An infrared receiver in a cleaning robot, and an emitter in its beacon, must see or light the whole room through the same lens. The diode sits on the lens's axis and looks up through a 5.6 mm hole in a flat seat. Two 2.2 × 9.5 mm tapping screws come from below, 6.2 mm to either side of the axis, with their heads 9 mm under the seat. Round each screw the seat has a recess 4.6 mm wide and 4.1 mm deep. On the beacon a rim 2 mm high leaves a bore of 21.4 mm. An opaque cap, 2 mm thick with a 6 mm hole in its middle, is glued on top. Rooms are dry, knocks are likely, and 100,000 lenses are needed a year.

Light has to turn from upright to level in every direction. A 45° cone sunk into the top does this by total reflection: polycarbonate's limit is about 39°, so no mirror coating is needed. It is clear to infrared and tough enough for tapping screws and knocks. The mould is polished.

The cone's tip lies 2.1 mm above the seat and its edge at 3.9 mm. That puts it under the cap, which sits at 4.5 mm, and over the screw holes, which end at 1.2 mm, so neither stands in the light's way. Nor does the beacon's rim, which ends 0.1 mm below the tip.

The body is 20.4 mm across. A 5.9 mm collar round the cone's mouth centres the cap. Two spigots, 4.4 mm thick and 4 mm long, drop into the recesses. They place the lens and give the screws about 4.5 mm of thread.

CAD program (CadQuery, mm):

```python
"""Round lens. All-round infrared lens: the cone in its middle lies wholly below the cap and above the screws, and turns light between the rim and the axis."""

import math
import cadquery as cq

THIN = 2.0
DRAFT = 0.6
SMALL_BOSS = 5
SMALL_PILOT = 1.75
LENS_D = 20.4
LENS_H = 4.5
LENS_DOT = 6
LENS_SCREWS = [(6.2, 0), (-6.2, 0)]
MIRROR_R = 1.8
MIRROR_Z = 2.1
SPIGOT_D = 4.4
SPIGOT_H = 4


def lean(height, angle=DRAFT):
    return height * math.tan(math.radians(angle))


def turned(*profile):
    """A half section (r, z) turned about an upright axis."""
    return cq.Workplane("XZ").polyline(profile).close().revolve(360, (0, 0, 0), (0, 1, 0))


def cone(d, z0, z1, draft=DRAFT):
    return turned((0, z0), (d / 2, z0), (d / 2 - lean(abs(z1 - z0), draft), z1), (0, z1))


def pilot(d, z0, z1):
    """Drafted hole for a tapping screw, of that size at half its depth."""
    taper, lead = lean(abs(z1 - z0)) / 2, math.copysign(0.4, z1 - z0)
    return turned((0, z0), (d / 2 + taper + 0.3, z0), (d / 2 + taper, z0 + lead), (d / 2 - taper, z1), (0, z1))


r, stub, top = LENS_D / 2, LENS_DOT / 2 - 0.06, LENS_H + THIN
lens = turned(
    (0, 1),
    (r - 1.5, 1),
    (r - 1.5, 0),
    (r, 0),
    (r - 0.1, LENS_H),
    (stub, LENS_H),
    (stub, top),
    (MIRROR_R + 0.05, top),
    (MIRROR_R, MIRROR_Z + MIRROR_R),
    (0, MIRROR_Z),
)
lens = lens.union(cq.Workplane("XY").pushPoints(LENS_SCREWS).circle((SMALL_BOSS + 0.6) / 2).extrude(1))
for x, y in LENS_SCREWS:
    lens = lens.union(cone(SPIGOT_D, 0, -SPIGOT_H).translate((x, y, 0)))
for x, y in LENS_SCREWS:
    lens = lens.cut(pilot(SMALL_PILOT, -SPIGOT_H, 1.2).translate((x, y, 0)))

result = lens
```
